We need the lid over the cable passage of a robot's turntable, 200 a year. It closes a round boss and carries the bought split frame that grips the cables.

Datum is the boss's top face and its centre. The boss is 124 mm across with a 92 mm opening, and has four M6 threads on a 112 mm circle, at 45 degrees to the main axes. A fixed tube of 70 mm bore ends 2 mm below the face, and the lid turns above it. The cable frame has a round body of 62.8 mm that dips 7 mm below its own seat, and two M4 screws on an 84 mm circle, on one main axis. They must hold without loose nuts, since nobody can reach underneath.

Cables may be tugged with 200 N. Indoors, dust and splashes.

This is a flat disc with holes, so it is laser-cut from 3 mm S235 and powder-coated. The outside is 124 mm, flush with the boss.

The 63 mm middle hole takes the cable frame's body. The body dips 4 mm below the lid into the 70 mm tube and keeps 3.6 mm of air all round, so nothing rubs as the lid turns.

The two M4 holes are tapped straight into the sheet. At 0.7 mm pitch, 3 mm gives four turns of thread, enough for 100 N a screw, and no nut is needed below. The four fixing holes are 6.6 mm for M6. They stand at 45 degrees, clear of the frame's ears. The threads are masked when the lid is painted, and so is the edge of the middle hole, where the frame's body has only 0.1 mm of play all round.

Screwed together dry, the two flat faces would let dust and splashes creep in between lid and boss. So a 2 mm bead of neutral-curing silicone sealant is laid on the boss, and the lid is set straight down on it and screwed tight while it is wet. The bead runs on a 99 mm circle, midway in the 6.7 mm of land between the 92 mm opening and the fixing holes, so it shuts off those holes too. A lid that has been taken off gets a fresh bead.

The model, in FreeCAD:

```python
"""Tube cover."""

import math
import FreeCAD as App
import Part
from FreeCAD import Vector


def polar(r, angle, about=(0, 0)):
    return (about[0] + r * math.cos(math.radians(angle)), about[1] + r * math.sin(math.radians(angle)))


def circle(d, count, first=0, about=(0, 0)):
    return [polar(d / 2, first + 360 * k / count, about) for k in range(count)]


CLEAR = {3: 3.4, 4: 4.5, 5: 5.5, 6: 6.6, 8: 9, 10: 11, 12: 13.5, 16: 17.5, 20: 22}
ENTRY_D = 63
ENTRY_SCREWS = circle(84, 2, 90)
TUBE_COVER_D = 124
TUBE_COVER_SCREWS = circle(112, 4, 45)  # a bead of silicone sealant runs inside them, under the lid


def rod(at, d, start, end):
    """A cylinder along Z, between two levels."""
    return Part.makeCylinder(d / 2, end - start, Vector(at[0], at[1], start))


COVER_T = 3

part = rod((0, 0), TUBE_COVER_D, 0, COVER_T)
cuts = [rod((0, 0), ENTRY_D, -1, COVER_T + 1)]
cuts += [rod(at, CLEAR[6], -1, COVER_T + 1) for at in TUBE_COVER_SCREWS]
cuts += [rod(at, 4, -1, COVER_T + 1) for at in ENTRY_SCREWS]  # tap through

result = part.cut(cuts)
Part.show(result)
```
